The roof closes a 600 x 800 mm indoor cabinet; 2,000 a year. Datum: centre of its top face, x across, y rearward, depth down.

Post walls end 40.5 down; their ears rise to the sheet at x ±256.5 to 258, y ±295 to 354. Cross bars between the posts rise to it too, at y -363 to -353 and 346 to 356, with gussets at their ends out to x ±297. The door fills y -400 to -382, its top 43.5 down. 6 mm hinge pins, for either hand, rise to 33.5 down at (±290, -391). Cover the panel tops, 43 down: 19 inward from x ±300 over y ±334, and y 359 to 378.

Two rail bars, welded inside, have 5.2 mm locating holes at (±265.1, ±225). Cables need 350 x 50 at (0, 310); their cover takes M5 screws at (±77, 248).

Four 120 mm fans sit at (±104, -80 and 56). Trays need 7 mm holes at (±110, -170 and 146) and (±198, -160 and 86), and 25 x 3 slots at (±110, -217 and 193). No other opening passes a 12.5 mm ball.

Posts and rail bars carry the load, so the roof is a cover that must stay flat and locate its neighbours. I make it a 40 mm deep pan in 1.52 mm DC01, turret punched, folded and powder coated.

Ledges turn inward all round. The front and side ones are 25 mm deep, which covers the door and, but for their ends, the side panels, and leaves the post ears free. The rear one is 43 mm, to reach past the rear panel's inner face. The side ledges stop 87 mm short of the corners, so that the brake can reach the last folds. That leaves 21 mm at each end of the side panels' tops uncovered, which misses the brief; the gap there is 3 mm high, which still stops the ball. After the last fold, a 23 x 21 mm piece of the same sheet must be welded on at each end of both side ledges, level with them. The front and rear edges are bevelled, 20 by 18 mm.

Hinge holes of 6.3 mm are drilled after folding, which keeps the errors of the folds out of their place. Half-sheared pegs, 5 mm across and 0.8 high, locate the bars for welding. The cover's screws run in drawn, tapped collars, so there are no loose nuts.

Each fan gets three rings of eight slots, 7 mm wide with 3 mm webs. That opens about half of a 107 mm circle and stops the ball.

The model, in FreeCAD:

```python
"""Roof, drawn upside down: z is the depth below its top face."""

from itertools import pairwise
from math import cos, radians, sin
import FreeCAD as App
import Part
from FreeCAD import Vector

WIDTH = 600
DEPTH = 800
SHEET = 1.52
THICK = 1.9
BEND_R = 1.6
RELIEF = 3.9
SLIT = 2
SEAM = 0.2
M5 = 5
COLLAR_H = 1.6
PAN_H, LEDGE, REAR_LEDGE = 40, 25, 43
LEDGE_SHORT = 85  # the side ledges end short of the corners, so that the last folds can be reached
BEVEL_RUN, BEVEL_RISE = 20, 18
ENTRY_W, ENTRY_D, ENTRY_Y = 350, 50, 310
COVER_SCREW_X = 77
COVER_SCREW_Y = 248
VENT_X, VENT_Y, VENT_CENTRE = 104, 68, -12
VENT_RADII, VENT_W, VENT_WEB, VENT_SLOTS = (30, 40, 50), 7, 3, 8
FAN_X, FAN_HOLE_Y, FAN_SLOT_Y, FAN_HOLE, FAN_SLOT = 110, 158, 205, 7, (25, 3)  # fixings for a fan tray
TRAY_X, TRAY_YS = 198, (-160, 86)
PEG_D, PEG_H, PEG_IN, PEG_Y = 5, 0.8, 10.5, 225  # half-sheared pegs locate the rail bars for welding
FRAME_X = 256.5
BAR_X = FRAME_X - THICK  # the rail bars' inner faces; their 1.52 walls leave 0.38 for the post ears to slide on
DOOR_W = 598
HINGE_IN = 9
PIN_HOLE = 6.3
HINGE_X, HINGE_Y = DOOR_W / 2 - HINGE_IN, HINGE_IN - DEPTH / 2
BOTH = (-1, 1)

XZ = App.Rotation(Vector(1, 0, 0), 90)  # normal to -y
YZ = App.Rotation(Vector(1, 1, 1), 120)  # normal to +x


def folded(path, t, r):
    """Section of a bent sheet: the path runs along one face, with the metal on its left, and turns left."""
    points = [Vector(a, b, 0) for a, b in path]
    along = [(b - a).normalize() for a, b in pairwise(points)]
    left = [Vector(-d.y, d.x, 0) for d in along]
    bends = [
        (p + (m + n) * ((r + t) / (1 + m.dot(n))), m, n)
        for p, (m, n) in zip(points[1:-1], pairwise(left))
    ]
    back = [(centre, n, m) for centre, m, n in reversed(bends)]
    first, last = points[0], points[-1]
    inner_first, inner_last = first + left[0] * t, last + left[-1] * t
    edges = []
    start = inner_first
    for radius, turns, begin, finish in ((r + t, bends, first, last), (r, back, inner_last, inner_first)):
        edges.append(Part.LineSegment(start, begin).toShape())
        start = begin
        for centre, m, n in turns:
            a, middle, b = [centre - v * radius for v in (m, (m + n).normalize(), n)]
            edges.append(Part.LineSegment(start, a).toShape())
            edges.append(Part.Arc(a, middle, b).toShape())
            start = b
        edges.append(Part.LineSegment(start, finish).toShape())
        start = finish
    return Part.Face(Part.Wire(edges))


def bend(plane, path, start, end):
    """A length of bent sheet, from start to end along the plane's normal."""
    sheet = folded(path, SHEET, BEND_R).extrude(Vector(0, 0, end - start))
    sheet.Placement = App.Placement(plane.multVec(Vector(0, 0, start)), plane)
    return sheet


def flip(path):
    """The path mirrored from the rear to the front."""
    return [(-a, b) for a, b in path]


def four(a, b, centre=0):
    """The corners of a rectangle, a and b from its centre on the y axis."""
    return [(s * a, centre + v * b) for s in BOTH for v in BOTH]


def discs(points, diameter, height, z=0):
    """Upright cylinders that stand on the points."""
    return [Part.makeCylinder(diameter / 2, height, Vector(a, b, z)) for a, b in points]


def vent_slot(radius):
    """One arc of a vent, about the vent's centre."""
    half = radians(180 / VENT_SLOTS) - (VENT_W + VENT_WEB) / radius / 2
    inner, outer = radius - VENT_W / 2, radius + VENT_W / 2
    c, s = cos(half), sin(half)
    tip_x, tip_y = radius * c - VENT_W / 2 * s, radius * s + VENT_W / 2 * c
    a, b = Vector(outer * c, -outer * s, 0), Vector(outer * c, outer * s, 0)
    d, e = Vector(inner * c, inner * s, 0), Vector(inner * c, -inner * s, 0)
    arcs = [
        Part.Arc(a, Vector(outer, 0, 0), b),
        Part.Arc(b, Vector(tip_x, tip_y, 0), d),
        Part.Arc(d, Vector(inner, 0, 0), e),
        Part.Arc(e, Vector(tip_x, -tip_y, 0), a),
    ]
    return Part.Face(Part.Wire([arc.toShape() for arc in arcs])).extrude(Vector(0, 0, SHEET))


# Tray with ledges turned inward; its front and rear walls begin with a bevel
x, y, inside, top = WIDTH / 2, DEPTH / 2, SHEET + SEAM, PAN_H - RELIEF
foot = y - BEVEL_RUN
slope = Vector(BEVEL_RUN, BEVEL_RISE, 0).normalize()
rear = [(y, BEVEL_RISE), (y, PAN_H), (y - REAR_LEDGE, PAN_H)]
front = [(y - LEDGE, PAN_H), (y, PAN_H), (y, BEVEL_RISE)]

roof = bend(
    XZ,
    [(LEDGE - x, PAN_H), (-x, PAN_H), (-x, 0), (x, 0), (x, PAN_H), (x - LEDGE, PAN_H)],
    RELIEF - foot,
    foot - RELIEF,
)

end = y - LEDGE_SHORT
outline = [
    (end, RELIEF),
    (foot + (RELIEF * slope.x - inside) / slope.y, RELIEF),
    (y - inside, BEVEL_RISE + inside * (1 - slope.y) / slope.x),
    (y - inside, PAN_H),
    (end, PAN_H),
]
for side in BOTH:  # the side walls close the corners
    length = LEDGE_SHORT + SLIT
    corner = Vector(-x, side * (y - length / 2) - length / 2, top)
    roof = roof.cut(Part.makeBox(WIDTH, length, RELIEF, corner))
    for face in (-x, x - SHEET):
        wall = Part.makePolygon([Vector(face, side * a, b) for a, b in outline + outline[:1]])
        roof = roof.fuse(Part.Face(wall).extrude(Vector(SHEET, 0, 0)))

roof = roof.fuse(bend(YZ, flip(front + [(foot, 0)]) + [(foot, 0)] + rear, RELIEF - x, x - RELIEF))
start = (foot + slope.x * RELIEF, slope.y * RELIEF)
for path in (flip(front + [start]), [start] + rear):
    roof = roof.fuse(bend(YZ, path, inside - x, x - inside))

roof = roof.cut(Part.makeBox(ENTRY_W, ENTRY_D, SHEET, Vector(-ENTRY_W / 2, ENTRY_Y - ENTRY_D / 2, 0)))

pegs = four(BAR_X + PEG_IN, PEG_Y)
roof = roof.fuse(discs(pegs, PEG_D, SHEET + PEG_H))
roof = roof.cut(discs(pegs, PEG_D, PEG_H))

# hinge holes for either hand of door
roof = roof.cut(discs([(-HINGE_X, HINGE_Y), (HINGE_X, HINGE_Y)], PIN_HOLE, SHEET, PAN_H - SHEET))

# drawn and tapped collars for the cover screws
screws = [(s * COVER_SCREW_X, COVER_SCREW_Y) for s in BOTH]
roof = roof.fuse(discs(screws, M5 + SHEET, SHEET + COLLAR_H)).removeSplitter()
roof = roof.cut(discs(screws, M5, SHEET + COLLAR_H))

arcs = [vent_slot(r) for r in VENT_RADII]
vent = [
    arc.rotated(Vector(0, 0, 0), Vector(0, 0, 1), i * 360 / VENT_SLOTS)
    for arc in arcs
    for i in range(VENT_SLOTS)
]
vents = [slot.translated(Vector(a, b, 0)) for a, b in four(VENT_X, VENT_Y, VENT_CENTRE) for slot in vent]
fan_slots = [
    Part.makeBox(*FAN_SLOT, SHEET, Vector(a - FAN_SLOT[0] / 2, b - FAN_SLOT[1] / 2, 0))
    for a, b in four(FAN_X, FAN_SLOT_Y, VENT_CENTRE)
]
roof = roof.cut(vents)
roof = roof.cut(discs(four(FAN_X, FAN_HOLE_Y, VENT_CENTRE), FAN_HOLE, SHEET))
roof = roof.cut(fan_slots)
roof = roof.cut(discs([(s * TRAY_X, v) for s in BOTH for v in TRAY_YS], FAN_HOLE, SHEET))

result = roof
Part.show(result)
```
